This side plate of a rocking dribbler frame, eight a year, turns 4° back on a 3 mm pin, which is the datum (x forward, z up), inside a slot 5.4 mm wide whose floor at z = −16 stops it at both ends of the swing, ahead of x = 14 and behind x = −5. It holds a 623 bearing (10 × 4 mm) for the ball roller at (17, 12), and on its inner face a cross bar with M2.5 threads at (−11, 29), (−4.5, 16.5) and (2, 16.5) and 2 mm dowels standing out 2.5 mm at (−11, 25) and (−1.25, 16.5). A light sensor on the outer face looks through at (18, −7), its wires pass at (18, −12) and must reach (3, 12.5) out of the slot's way, its cap has M2 screws at (15.75, 3.5) and (20.25, 3.5), and a hard pass puts 250 N on the bearing, back and up at about 45°, as the ball sits lower than the roller.

I mill it from 5 mm 7075, which fits the slot with 0.2 mm a side and takes the 4 mm bearing with a 1 mm lip behind it. The nose ends only 1 mm ahead of the bearing, to cover little of the ball. A pass pushes the other way, into solid metal.

The sole does the stopping. Its toe is flat, its heel is cut at 4° so that it lands flat, and between them it is arched 0.5 mm to swing clear under the pivot. With the heel taking everything, 250 × 20.5 / 4.7 = 1,090 N lands on about 1.5 × 5 mm, or 145 MPa, which 7075 bears.

Two blind dowel holes place the cross bar, and three 2.9 mm holes take its screws.

The sensor's wires run in a groove 3 mm wide and 2 mm deep in the inner face. A shallow pocket outside keeps the metal off the board's solder pads.

CAD program (FreeCAD, mm):

```python
"""Right cheek. Origin: on the pin's axis, in the robot's middle plane; the inner face lies at y = -35.5."""

import FreeCAD as App
import Part
from FreeCAD import Vector
from math import radians, sin, tan

CLEAR = {1.6: 1.8, 2: 2.4, 2.5: 2.9, 3: 3.4}  # clearance holes
LEAD_IN = 0.3
PIVOT_BORE = 3.1
ROCK = 4
CHEEK_Y, CHEEK_T, CHEEK_NOSE, CHEEK_ARM, CHEEK_FOOT, CHEEK_HEEL = 35.5, 5, 23, 20, 16, -6.5
ARCH_X = (-5, 14)
ARCH_H = 0.5
BAR_X = -13.5
BAR_T = 5
BAR_TOP = 32
LEDGE_Z = 14
LEDGE_T = 5
BAR_SCREWS = ((BAR_X + BAR_T / 2, 29), (-4.5, LEDGE_Z + LEDGE_T / 2), (2, LEDGE_Z + LEDGE_T / 2))
BAR_DOWELS = ((BAR_X + BAR_T / 2, 25), ((BAR_SCREWS[1][0] + BAR_SCREWS[2][0]) / 2, LEDGE_Z + LEDGE_T / 2))
DOWEL_D = 2
DOWEL_OUT = 2.5
DOWEL_PLAY = 0.02
DOWEL_ROOM = 1.2
ROD_AT = (17, 12)
ROD_BEARING, ROD_BEARING_LIP_D = (3, 10, 4, 5.2), 8.6  # 623
BEAM_AT = (18, -7)
BEAM_D = 4.2
LEAD_HOLE_DROP = 5
LEAD_HOLE_D = 4
PAD_RELIEF, PAD_RELIEF_DEPTH = (6, 10.4, 1.7), 1.1  # keeps the cheek off a sensor board's pads
WIREWAY = ((4.5, -12), (3, 12.5))  # from the lead hole to the groove's upper end
WIREWAY_W, WIREWAY_DEPTH, WIREWAY_R = 3, 2, 3.5
CAP_SCREWS = ((-2.25, 10.5), (2.25, 10.5))
CHEEK_OUT = CHEEK_Y + CHEEK_T
LEAD_HOLE = (BEAM_AT[0], BEAM_AT[1] - LEAD_HOLE_DROP)


def outline(corners, y, closed=True):
    """A wire in the x-z plane at y, through corners (x, z) or (x, z, fillet)."""
    points = [Vector(c[0], y, c[1]) for c in corners]
    count = len(points)
    joints = []
    for k, corner in enumerate(corners):
        p = points[k]
        if len(corner) == 2:
            joints.append((p, None, p))
            continue
        radius = corner[2]
        a = (points[k - 1] - p).normalize()
        b = (points[(k + 1) % count] - p).normalize()
        half = a.getAngle(b) / 2
        reach = radius / tan(half)
        middle = p + (a + b).normalize() * (radius / sin(half) - radius)
        joints.append((p + a * reach, middle, p + b * reach))
    edges = []
    for k, (start, middle, end) in enumerate(joints):
        if middle is not None:
            edges.append(Part.Arc(start, middle, end).toShape())
        if closed or k < count - 1:
            edges.append(Part.LineSegment(end, joints[(k + 1) % count][0]).toShape())
    return Part.Wire(edges)


def drilled(diameter, depth, origin, direction):
    """A blind hole with its drill's point, from origin along direction."""
    hole = Part.makeCylinder(diameter / 2, depth, origin, direction)
    point = Part.makeCone(diameter / 2, 0, diameter / 2 * tan(radians(20)), origin + direction * depth, direction)
    return hole.fuse(point)


def wireway(y):
    """The middle line of the groove that takes the sensor's wires up the inner face, past the slot's wall."""
    return outline([LEAD_HOLE, (*WIREWAY[0], WIREWAY_R), WIREWAY[1]], y, closed=False)


def cheek_holes():
    x, z = BEAM_AT
    return [(PIVOT_BORE, [(0, 0)]), (CLEAR[2.5], BAR_SCREWS), (BEAM_D, [BEAM_AT]), (LEAD_HOLE_D, [LEAD_HOLE]), (2, [(x + a, z + b) for a, b in CAP_SCREWS])]


side = -1
inner = side * CHEEK_Y
outward = Vector(0, side, 0)

knee = -CHEEK_FOOT * tan(radians(ROCK / 2))
heel = [(x, -CHEEK_FOOT + (knee - x) * tan(radians(ROCK))) for x in (CHEEK_HEEL, ARCH_X[0])]
shape = outline([(BAR_X, BAR_TOP), (BAR_X, 21.5, 3), (CHEEK_HEEL, 11.5, 5), *heel, (0, ARCH_H - CHEEK_FOOT), (ARCH_X[1], -CHEEK_FOOT),
                 (CHEEK_NOSE, -CHEEK_FOOT, 3), (CHEEK_NOSE, CHEEK_ARM, 4), (BAR_X + BAR_T + 1.5, CHEEK_ARM, 10), (BAR_X + BAR_T, BAR_TOP)], inner)
plate = Part.Face(shape).extrude(outward * CHEEK_T)

for diameter, places in cheek_holes():
    for x, z in places:
        plate = plate.cut(Part.makeCylinder(diameter / 2, CHEEK_T, Vector(x, inner, z), outward))

rod = Vector(ROD_AT[0], inner, ROD_AT[1])
seat_r = ROD_BEARING[1] / 2
plate = plate.cut(Part.makeCylinder(ROD_BEARING_LIP_D / 2, CHEEK_T, rod, outward))
plate = plate.cut(Part.makeCylinder(seat_r, ROD_BEARING[2], rod, outward))
plate = plate.cut(Part.makeCone(seat_r + LEAD_IN, seat_r + LEAD_IN - 1, 1, rod, outward))

for x, z in BAR_DOWELS:
    plate = plate.cut(drilled(DOWEL_D + DOWEL_PLAY, DOWEL_OUT + DOWEL_ROOM, Vector(x, inner, z), outward))

groove = Part.Face(wireway(inner).makeOffset2D(WIREWAY_W / 2))
plate = plate.cut(groove.extrude(outward * WIREWAY_DEPTH))

width, height, radius = PAD_RELIEF
x, z = BEAM_AT[0], BEAM_AT[1] - LEAD_HOLE_DROP / 2
relief = outline([(x + a * width / 2, z + b * height / 2, radius) for a, b in ((-1, -1), (1, -1), (1, 1), (-1, 1))], side * CHEEK_OUT)
plate = plate.cut(Part.Face(relief).extrude(outward * -PAD_RELIEF_DEPTH))

result = plate.removeSplitter()
Part.show(result)
```
